A shallow culture dish needs a loose cover that sheds dust, lets gas through and carries the dishes stacked above. Take the top of the dish's rim as height zero.

- The rim is 56.0 mm across outside and 0.75 mm thick; the wall narrows below it.
- Fillers need the cover 6 to 10.5 mm high and 1 to 3 mm wider inside than the rim.
- It may reach no lower than -8 mm, to leave finger room.
- Air must pass over the rim through a gap of at least 0.2 mm, wherever the cover slides.
- The dish above stands on a split ring 52.4 mm across outside, with its floor 0.55 mm higher and 54 mm across. Stop it within 2.5 mm of centre; no trapped water.
- Load from above: 3.9 N. Pinch: 3 N.
- Clear to look through; irradiated at 10 to 30 kGy; -10 to 65 °C, and 80 °C briefly and unloaded; ethanol wipes.
- Mass up to 3.1 g. Yearly need: 5 million.

Three lugs under the top set the air gap at 0.25 mm, and three all bear under the lid's own weight without rocking. The skirt leaves 1.1 mm of play each way, so each lug runs inward to a radius of 25.1 mm. The rim's inner edge gets no further in than 26.1 mm, so it never leaves a lug.

On top, a bead 0.5 mm high and 56.7 mm across inside stops the next dish after 2.15 mm. It stays below that dish's floor, and a 5 mm gap drains it.

Skirt and top together are 7.3 mm high, which puts the edge 6.4 mm below the rim. A 0.2 mm lead-in inside the edge guides it on. The skirt is 0.75 mm thick for the pinch and the top 0.6 mm, for 2.8 g in all.

Medical crystal polystyrene is clear and takes the dose. Injection moulding forms bead and lugs in one shot, with the gate at the skirt's edge. Two lugs cross under the bead and may show slight sink.

The model, in FreeCAD:

```python
"""Lid, top up. Height zero here is the skirt's edge, 6.45 mm below the top of the dish's rim."""

import math

import FreeCAD as App
import Part
from FreeCAD import Vector

WALL = 0.75  # skirt, which takes the pinch
PANE = 0.6  # top
CORNER_R = 0.6  # outside of shoulder
INNER_R = 0.5  # inside of shoulder
EDGE_R = 0.15  # skirt edge
RIB_W = 0.5  # lugs at the root, as thin as will fill, against sink
RIB_DRAFT = 5
ROOT_R = 0.15  # blend at the root of bead and lugs
LID_D = 60  # at the skirt's edge
SKIRT_H = 7.3
LID_DRAFT = 1
LEAD_H = 0.6  # lead-in inside the skirt's edge
LEAD_W = 0.2
BEAD_D = 57.4  # centre line of the stacking bead, which keeps the next dish from sliding off
BEAD_W = 0.7
BEAD_H = 0.5
BEAD_R = 0.25
GAP_ANGLE = 12  # between the centres of the bead's round ends
LUGS = 3  # vent lugs, on which the lid rests
LUG_H = 0.25  # the vent slit over the rim
LUG_L = 4.5  # still bears on the rim when the lid is pushed aside
CEILING = SKIRT_H - PANE
SKIRT_R = LID_D / 2 - WALL

ORIGIN = Vector(0, 0, 0)
Z = Vector(0, 0, 1)


def edges_at(shape, z):
    """Edges that lie flat at height z."""
    return [e for e in shape.Edges if abs(e.BoundBox.ZMin - z) < 0.01 and abs(e.BoundBox.ZMax - z) < 0.01]


def rib_parts(root, w, h):
    """Drafted cross-section of a rib, w across x at its root, and the half cone that rounds its +y end."""
    tip = w / 2 - abs(h) * math.tan(math.radians(RIB_DRAFT))
    rise = Vector(0, 0, h)
    corners = [
        root + Vector(-w / 2, 0, 0),
        root + Vector(w / 2, 0, 0),
        root + Vector(tip, 0, h),
        root + Vector(-tip, 0, h),
    ]
    section = Part.Face(Part.makePolygon(corners + corners[:1]))
    end = Part.makeCone(w / 2, tip, abs(h), root, rise, 180)
    return section, end


# Top and skirt, with its lead-in
lean = math.tan(math.radians(LID_DRAFT))
outside = Part.makeCone(LID_D / 2, LID_D / 2 - lean * SKIRT_H, SKIRT_H)
outside = outside.makeFillet(CORNER_R, edges_at(outside, SKIRT_H))
inside = Part.makeCone(SKIRT_R, SKIRT_R - lean * CEILING, CEILING)
inside = inside.makeFillet(INNER_R, edges_at(inside, CEILING))
lead_in = Part.makeCone(SKIRT_R + LEAD_W, SKIRT_R - LEAD_W, 2 * LEAD_H)
lid = outside.cut(inside).cut(lead_in)
lid = lid.makeFillet(EDGE_R, edges_at(lid, 0))

# Stacking bead with one air gap
bead_root = Vector(BEAD_D / 2, 0, SKIRT_H)
section, end = rib_parts(bead_root, BEAD_W, BEAD_H)
bead = section.revolve(ORIGIN, Z, 360 - GAP_ANGLE)
bead = bead.multiFuse([end.rotated(bead_root, Z, 180), end.rotated(ORIGIN, Z, 360 - GAP_ANGLE)]).removeSplitter()
lid = lid.fuse(bead.rotated(ORIGIN, Z, GAP_ANGLE / 2)).removeSplitter()
# The shoulder's edge lies at the same height, but further out
bead_foot = [e for e in edges_at(lid, SKIRT_H) if e.BoundBox.XMax < (BEAD_D + BEAD_W) / 2]
lid = lid.makeFillet(ROOT_R, bead_foot)
lid = lid.makeFillet(BEAD_R, edges_at(lid, SKIRT_H + BEAD_H))

# Vent lugs, running inward from the skirt
lug_end = (LID_D - WALL) / 2 - LUG_L + RIB_W / 2
section, end = rib_parts(Vector(0, -lug_end, CEILING), RIB_W, -LUG_H)
lug = section.extrude(Vector(0, -(LUG_L - RIB_W / 2), 0)).fuse(end).removeSplitter()
lugs = [lug.rotated(ORIGIN, Z, 90 + i * 360 / LUGS) for i in range(LUGS)]
lid = lid.multiFuse(lugs).removeSplitter()
# Edges between lugs and skirt; the blend runs on along the ceiling, around each lug
lug_roots = [
    e
    for e in lid.Edges
    if math.hypot(e.CenterOfMass.x, e.CenterOfMass.y) > SKIRT_R - 2 * INNER_R
    and CEILING - LUG_H - 0.01 < e.CenterOfMass.z < CEILING + 0.01
]
lid = lid.makeFillet(ROOT_R, lug_roots)

result = lid
Part.show(result)
```
